- Loose lining for the load tray of a guided cart. It keeps up to 100 kg of oily metal parts and containers from sliding, and lifts out for cleaning.
- Datum: middle of the tray; x lengthwise, y across.
- Walls stand at x = +/-440 and y = +/-285.
- A post fills each corner, from x = 410 and y = 255 outward.
- Beside each post are two brackets. One lies along the long wall, from x = 378 to 410 with y beyond 255. The other lies along the short wall, from y = 223 to 255 with x beyond 410.
- The board beneath is flat, with flush screw heads, and has the same clearances to posts and brackets.
- A rim runs round the tray, 57 mm above the board. It reaches 30 mm inward from the walls and leaves an opening of 820 x 510, less a bracket with 32 mm legs in each corner.
- 100 a year.

Oil would swell natural rubber, so the mat is nitrile rubber (NBR). A 2 mm sheet is thin enough to bend out from under the rim in one piece and lies flat by its own weight, so it needs no glue or screws.

The outline is cut from sheet in one pass. It stays 1 mm off the walls and 2 mm off posts and brackets; seen from above, the inner radii narrow this to 1.2 mm at the brackets' corners. Each corner therefore has a stepped notch: beyond x = 376 the mat narrows to y = +/-253, and beyond x = 408 to y = +/-221. A single square notch round post and brackets would be simpler, but it would leave bare board beside each post.

All corners of the outline have a 4 mm radius, so the inner ones have no sharp point from which a tear could start when the mat is pulled out. There are no holes, because the screw heads below are flush.

The part in OpenSCAD (millimetres):

```openscad
// Mat.

$fn = 96;

P = 30;
CORNER = 32;
LENGTH = 880;
WIDTH = 570;
// outer faces
END = LENGTH / 2;
SIDE = WIDTH / 2;
// inner faces
IN_X = END - P;
IN_Y = SIDE - P;
MAT_T = 2;
NOTCH_GAP = 2;
ROUTED_R = 4;

// Notched at each corner for the post and its two brackets.
module deck_outline() {
    // round the outer and the inner corners
    offset(r = -ROUTED_R) offset(r = 2 * ROUTED_R) offset(delta = -ROUTED_R)
        union() {
            square([LENGTH - 2, 2 * (IN_Y - CORNER - NOTCH_GAP)], center = true);
            square([2 * (IN_X - NOTCH_GAP), 2 * (IN_Y - NOTCH_GAP)], center = true);
            square([2 * (IN_X - CORNER - NOTCH_GAP), WIDTH - 2], center = true);
        }
}

module mat() {
    linear_extrude(height = MAT_T) deck_outline();
}

mat();
```
